This row of adult lower teeth sits on a soft gum in an airway trainer and holds down the tongue's tabs. Measured from the gum's top face, the rigid jaw lies 11 mm below, past the soft floor of the mouth. The jaw is 3.5 mm thick, with 3.8 mm holes 26 mm each side of the middle. At the front, the gum's ridge is centred 33.5 mm ahead of those holes, and its furrows mark 14 teeth. With the mouth at rest, the upper teeth end 26 mm above the gum. Steel blades knock against the row, and it must not work loose. 4,000 a year are required.

The soft gum can't carry the teeth, so they must stand on the jaw. Two posts, 7 mm thick and 11 mm long, reach through gum and floor under the last molars. Screws then clamp plastic against plastic, while the crowns hold the tongue's tabs. A 2.9 mm pilot in each post takes a 3.5 mm tapping screw and leaves about 2 mm of wall.

Neighbouring crowns overlap slightly, so all 14 form one stiff arch. They are 12 mm high, which leaves 14 mm to the upper teeth at rest. Front teeth taper to an edge and molars stay broad.

ABS gives a clean tooth surface and takes knocks. Solid molars would sink, so every crown but the last molars, which have only the pilots, is hollow from below: 9 mm deep in the thick ones and 6 mm in the slender ones. The crowns lie in the cavity, and the core forms posts and hollows. The gate is at the last molar, out of sight.

The part in FreeCAD (millimetres):

```python
"""Lower teeth. z = 0 is the gum's top face, with the crowns upward; y runs forward, and the jaw's holes are at y = 65.
The z in the list of teeth, and in what is worked out from it, is this y."""

import math
import FreeCAD as App
import Part
from FreeCAD import Vector

PILOT = 2.8
FLOOR_Y = 31
LOWER_TEETH = [(2.8, 98.5, 6.2, 5), (8.2, 97.3, 6.4, 5.2), (13.4, 94.3, 7.2, 6), (17.8, 89.3, 7.6, 7), (21.2, 83, 8, 8), (24, 74.8, 10.6, 9.5), (26, 65, 10.8, 9.5)]
TOOTH_H, GUM_Y, POST_D = 12, 20, 7
LOWER_POST = LOWER_TEETH[6][:2]


def loop(points):
    curve = Part.BSplineCurve()
    curve.interpolate(Points=points, PeriodicFlag=True, Parameters=[float(k) for k in range(len(points) + 1)])
    return Part.Wire([curve.toShape()])


def rod(start, way, length, d, draft):
    """A round bar from a point along a way; with draft it narrows toward its end."""
    return Part.makeCone(d / 2, d / 2 - length * math.tan(math.radians(draft)), length, Vector(*start), Vector(*way))


def arch(teeth):
    """Each tooth of a whole arch: x, z, width, depth and the angle of the arch there."""
    row = [(-x, z, w, d) for x, z, w, d in reversed(teeth)] + teeth
    near = [(row[max(k - 1, 0)], row[min(k + 1, len(row) - 1)]) for k in range(len(row))]
    return [(*tooth, math.degrees(math.atan2(b[1] - a[1], b[0] - a[0]))) for tooth, (a, b) in zip(row, near)]


teeth = LOWER_TEETH
post = LOWER_POST
post_l = FLOOR_Y - GUM_Y

crowns, posts, hollows = [], [], []
for x, z, width, depth, angle in arch(teeth):
    blade = 0.9 if depth > 6.5 else 0.6
    heights = [math.sin(math.radians(a)) for a in range(0, 78, 7)]
    sections = [(h / heights[-1], (1 - 0.07 * h) * (1 - h**5) ** 0.28, (1 - (1 - blade) * h) * (1 - h**5) ** 0.3) for h in heights]
    square = [(1, 0), (0.8, 0.8), (0, 1), (-0.8, 0.8), (-1, 0), (-0.8, -0.8), (0, -1), (0.8, -0.8)]
    loops = [loop([Vector(u * w * width / 2, v * d * depth / 2, h * TOOTH_H) for u, v in square[2:] + square[:2]]) for h, w, d in sections]
    crown = Part.makeLoft(loops, True, False, False, 8)
    crown.Placement = App.Placement(Vector(x, z, 0), App.Rotation(Vector(0, 0, 1), angle))
    crowns.append(crown)
    if (abs(x), z) == post:
        posts.append(rod((x, z, 0), (0, 0, -1), post_l, POST_D, 0.6))
        hollows.append(rod((x, z, -post_l), (0, 0, 1), post_l + TOOTH_H - 3, PILOT + 0.1, 0.55))
    else:
        hollows.append(rod((x, z, 0), (0, 0, 1), TOOTH_H - (3 if depth > 6.5 else 6), min(width, depth) - 3.4, 2))

dental = crowns[0].multiFuse(crowns[1:] + posts).removeSplitter()
dental = dental.cut(hollows).removeSplitter()

result = dental
Part.show(result)
```
